- Floor and sides of a tracked robot's body. It holds battery and electronics and carries both track frames.
- Datum, in mm: x from the middle, y forward, z from the ground. Frames lie against the sides at x ±175; floor underside at z 108.
- Front wall at y 350. Rear wall runs from (y −428, z 108) to (−450, 240), then at 45° to (−345, 345).
- Deck seal on z 345, 6 to 34 inside the edge. M6 screws at x ±157, y −300 to 280 in steps of 145.
- Each side (y, z): 66 mm drive nose at (−355, 175) with four M8 on an 85 circle, at 45° to level; M10 at (−215, 258), (10, 258), (190, 249), (300, 140), (−385, 278), (−237, 135), (16, 135).
- Floor (x, y): M6 fixings at (±109, 8), (±50, −285), (±30, 33), (0, 75), (0, 262); M12 drain at (145, −60).
- Walls (y, z): M4 fixings, right at (312, 170), (312, 250), (150, 161.5), (150, 296.5), left at (150, 213.5).
- Loads: 160 kg in all; 100 N m per drive.
- Rain. 40 a year.

The tub must locate two drives and two frames and give the deck a flat seat. One laser-cut blank of 2.5 mm S355 gives every hole its place before bending and needs no tool at 40 a year.

- **Section.** A channel 350 mm wide with 36 mm rims turned inward. The rims carry the seal, and the screws stand 18 mm in from the edge. The rims are bent first, then the sides.
- **Ends.** The sides are cut to the end walls' profile, so the walls are welded in without trimming.
- **Drive holes.** 100 N m on four screws at 42.5 mm is 590 N each. On 8 × 2.5 mm of wall that is 29 MPa, even without help from the frame plate.
- **Threads.** The sheet is too thin to tap. The rims have 9 mm holes for closed-end rivet nuts, and floor and walls take press-in studs.
- **Coating.** Powder, after the walls are welded in.

The part in CadQuery (millimetres):

```python
"""Hull tub."""

import math
import cadquery as cq

SIDES = (-1, 1)
CLEAR = {3: 3.2, 4: 4.5, 5: 5.5, 6: 6.6, 8: 9, 10: 11, 12: 13}
RIVET_HOLE = 9
RIVET_HEAD_T = 1.5
HULL_W = 350
HULL_T, HULL_R = 2.5, 3
HULL_BOTTOM, HULL_KNEE, HULL_TOP = 108, 240, 345
REAR_FOOT, REAR_KNEE = -428, -450
HULL_FRONT = 350
LIP = 36  # the rim that carries the deck
FLOOR_Z = HULL_BOTTOM + HULL_T
GASKET_SET = RIVET_HEAD_T
BILGE_AT, BILGE_HOLE = (145, -60), 12.3  # a drain plug lets condensation out of the floor
DECK_T = 6  # carries the mast
DECK_Z = HULL_TOP + GASKET_SET
DECK_TOP = DECK_Z + DECK_T
DECK_SCREWS = [(s * 157, -300 + 145 * k) for s in SIDES for k in range(5)]
SPROCKET_AT = (-355, 175)
TOP_ROLLERS = [(-215, 258), (10, 258)]
SPACERS = [(190, 249), (300, 140)]  # bolts of the bars that hold each track frame's two plates apart
FRAME_BOLTS = [(-385, 278), (-237, 135), (16, 135)]
REDUCER_PCD = 85
HOUSING_NOSE = 66
HOUSING_HOLE = HOUSING_NOSE + 0.5
BATTERY_Y = 182
HOLDER_STUDS, STRAP_STUDS = [(s * 30, -149) for s in SIDES], [(0, -107), (0, 80)]
BATTERY_STUDS = HOLDER_STUDS + STRAP_STUDS
PLATE_STUDS = [(s * x, y) for s in SIDES for x, y in ((109, 8), (50, -285))]
FUSE_AT = (312, 210)
FUSE_HOLES = [(-40, 0), (40, 0)]
CABLE_CLIP = (7, 11.5, 4)
P_CLIPS = {"plus": (1, (150, 150)), "minus": (1, (150, 285)), "charge": (-1, (150, 225))}  # side wall, (y, z) of the cable
WALL_STUDS = [(1, (FUSE_AT[0], FUSE_AT[1] + up)) for up, _ in FUSE_HOLES] + [(side, (y, z + side * CABLE_CLIP[1])) for side, (y, z) in P_CLIPS.values()]


def circle_of(pcd, count, start=45):
    return [(pcd / 2 * math.cos(math.radians(start + 360 * k / count)), pcd / 2 * math.sin(math.radians(start + 360 * k / count))) for k in range(count)]


def moved(points, by):
    return [(x + by[0], y + by[1]) for x, y in points]


def between(a, b, z):
    """y on the line from a to b, both (y, z), at the height z."""
    return a[0] + (b[0] - a[0]) * (z - a[1]) / (b[1] - a[1])


REAR_LOWER = ((REAR_FOOT, HULL_BOTTOM), (REAR_KNEE, HULL_KNEE))
REDUCER_BOLTS = circle_of(REDUCER_PCD, 4)
HULL_BOLTS = TOP_ROLLERS + SPACERS + FRAME_BOLTS

half, low, high = HULL_W / 2, HULL_BOTTOM + HULL_T + HULL_R, HULL_TOP - HULL_T - HULL_R
rear, rear_top = between(*REAR_LOWER, low), REAR_KNEE + high - HULL_KNEE
length, height = 2 * (-REAR_KNEE + 1), HULL_TOP - HULL_BOTTOM
middle = cq.Workplane("XY", origin=(0, 0, (HULL_BOTTOM + HULL_TOP) / 2))

# bent sheet: a rounded tube, open between the lips
outside = middle.box(HULL_W, length, height).edges("|Y").fillet(HULL_R + HULL_T)
inside = middle.box(HULL_W - 2 * HULL_T, length, height - 2 * HULL_T).edges("|Y").fillet(HULL_R)
opening = cq.Workplane("XY", origin=(0, 0, HULL_TOP)).box(HULL_W - 2 * LIP, length, 4 * HULL_T)

# side view, with the holes that go through both walls
side_view = (
    cq.Workplane("YZ")
    .polyline([(rear, 0), (HULL_FRONT, 0), (HULL_FRONT, DECK_TOP), (rear_top, DECK_TOP), (rear_top, high), (REAR_KNEE, HULL_KNEE), (rear, low)])
    .close()
    .pushPoints([SPROCKET_AT])
    .circle(HOUSING_HOLE / 2)
    .pushPoints(moved(REDUCER_BOLTS, SPROCKET_AT))
    .circle(CLEAR[8] / 2)
    .pushPoints(HULL_BOLTS)
    .circle(CLEAR[10] / 2)
    .extrude(HULL_W, both=True)
)
tub = outside.cut(inside).cut(opening).intersect(side_view)

deck_holes = cq.Workplane("XY", origin=(0, 0, HULL_TOP)).pushPoints(DECK_SCREWS).circle(RIVET_HOLE / 2).extrude(-HULL_T)
tub = tub.cut(deck_holes)

floor = cq.Workplane("XY", origin=(0, 0, FLOOR_Z))
floor_studs = PLATE_STUDS + moved(BATTERY_STUDS, (0, BATTERY_Y))
tub = tub.cut(floor.pushPoints(floor_studs).circle(3).extrude(-HULL_T))  # for M6 clinch studs

for side in SIDES:
    places = [at for s, at in WALL_STUDS if s == side]
    wall = cq.Workplane("YZ", origin=(side * half, 0, 0))
    tub = tub.cut(wall.pushPoints(places).circle(2).extrude(-side * HULL_T))  # for M4 clinch studs

bilge = cq.Workplane("XY", origin=(*BILGE_AT, FLOOR_Z)).circle(BILGE_HOLE / 2).extrude(-HULL_T)
tub = tub.cut(bilge)

result = tub
```
